This plate carries a 65 g stabilised camera head under a drone. Datum: centre of the pan motor's seat, z up.

- The motor hangs below: 23 mm across, 9 high, four M1.6 screws on a 12 mm circle at 45 degrees, and a 5 mm hollow shaft for wires.
- Four soft 8 mm dampers stand on z 3 at 42 x 36 mm, fixed by M2 screws from below.
- A 33 x 48 mm circuit board lies above, with holes at 26 x 41 for 2.2 mm thread-forming screws. It needs 2 mm of air beneath.
- Two fixed 5 mm posts at (18.7, -29.5) and (-18.7, 29.5) run between 9 mm shoulders, whose faces lie at z -1 and 4. The lower shoulder is a washer, screwed on after the plate is in place. They must limit movement to 1 mm in every direction.
- A tab on the motor's output, 4 mm wide and reaching 14.5 mm radius, turns between z -12 and -11. Stop it 152 degrees either side of +x, against 0.04 N m.

100 a year.

Sintered PA12 lets one piece be motor mount, damper frame, board carrier and end stop. It is built flat, with its arms in the plane of the layers.

A 3 mm plate fits between the posts' shoulders with 1 mm above and below. To save weight it is a 27 mm disc with crossed arms, 8 mm wide to the dampers and 6 to the board's screws. Rings with 7 mm holes surround the 5 mm posts, for 1 mm of sideways play. The 9 mm shoulders cannot pass through them. Each ring is tied to the nearest damper arm.

The board rests on 2 mm bosses with 1.7 mm pilot holes.

The pan stop is a curved finger that reaches down past the motor to z -12.5. It starts at 12.2 mm radius, 0.7 clear of the motor. Its flanks lie along the tab's sides at 152 degrees, so they meet face to face. The force there is about 0.04 / 0.012 = 3.3 N, little for a finger that wide.

The model, in build123d:

```python
"""Gimbal base. Origin: the pan motor's seat, on the underside"""

from math import atan, copysign, degrees, radians, sin
from build123d import *

SOCKET_BORE, LEAD_IN = 8.4, 0.5  # defaults of socket(); the one bore here has its own sizes
DAMPER_D = 8
DAMPER_GRID = (42, 36)
BASE_T, BASE_BOSS_H, BOARD_PILOT = 3, 2, 1.7
SNUBBERS, SNUBBER_D, DAMPER_TRAVEL = [(18.7, -29.5), (-18.7, 29.5)], 5, 1  # the two fixed posts stop the base after that much travel, each way
DRIVER_HOLES = (26, 41)
PAN_MOTOR_D, PAN_MOTOR_H, PAN_HOLES, PAN_BORE = 23, 9, 12, 5
SHAFT_FLANGE_T = 2
PAN_STOP = 152
TAB_W, TAB_R, TAB_T, FINGER_R = 4, 14.5, 1, 12.2  # pan: a tab under the shaft's flange meets a finger of the base
M2_CLEAR = 2.4
M16_CLEAR = 1.8
UP = (Align.CENTER, Align.CENTER, Align.MIN)
X = Vector(1, 0, 0)
Z = Vector(0, 0, 1)


def socket(mouth, way, depth, d=SOCKET_BORE, lead_in=LEAD_IN, mode=Mode.SUBTRACT):
    """A bore with a lead-in chamfer."""
    bore = Solid.make_cylinder(d / 2, depth) + Solid.make_cone(d / 2 + lead_in, d / 2, lead_in)
    with Locations(Plane(mouth, z_dir=way)):
        add(bore, mode=mode)


def turned(point, angle):
    return Vector(point).rotate(Axis.Z, angle)


with BuildPart() as base:
    with BuildSketch():
        Circle(PAN_MOTOR_D / 2 + 2)
        for (length, width), d in ((DAMPER_GRID, DAMPER_D), (DRIVER_HOLES, 6)):
            for sign in (-1, 1):
                reach = Vector(length, sign * width)
                SlotCenterToCenter(reach.length, d, rotation=degrees(atan(reach.Y / reach.X)))
        with Locations(*SNUBBERS):
            Circle(SNUBBER_D / 2 + DAMPER_TRAVEL + 2)
            Circle(SNUBBER_D / 2 + DAMPER_TRAVEL, mode=Mode.SUBTRACT)
        for x, y in SNUBBERS:  # each ring is tied to the nearest damper's arm
            with Locations((x + copysign(1.5, x), y - copysign(6.5, y))):
                Rectangle(4, 5)
    extrude(amount=BASE_T)
    with BuildSketch(Plane.XY.offset(BASE_T)):  # the pan stop: its flanks lie along the tab's
        with Locations((-TAB_W / 2 / sin(radians(PAN_STOP)), 0)):
            Polygon((0, 0), *(tuple(turned(X * TAB_R, a))[:2] for a in (PAN_STOP, -PAN_STOP)), align=None)
        Circle(TAB_R + 0.5, mode=Mode.INTERSECT)
        Circle(FINGER_R, mode=Mode.SUBTRACT)
    extrude(amount=-BASE_T - PAN_MOTOR_H - SHAFT_FLANGE_T - TAB_T - 0.5)
    with GridLocations(*DRIVER_HOLES, 2, 2):
        Cylinder(2.75, BASE_T + BASE_BOSS_H, align=UP)
        Cylinder(BOARD_PILOT / 2, BASE_T + BASE_BOSS_H, align=UP, mode=Mode.SUBTRACT)  # pilot of a thread-forming screw
    with GridLocations(*DAMPER_GRID, 2, 2):
        Cylinder(M2_CLEAR / 2, BASE_T, align=UP, mode=Mode.SUBTRACT)
    with PolarLocations(PAN_HOLES / 2, 4, 45):
        Cylinder(M16_CLEAR / 2, BASE_T, align=UP, mode=Mode.SUBTRACT)
    socket((0, 0, BASE_T), -Z, BASE_T, PAN_BORE, 0.3)

result = base.part
```
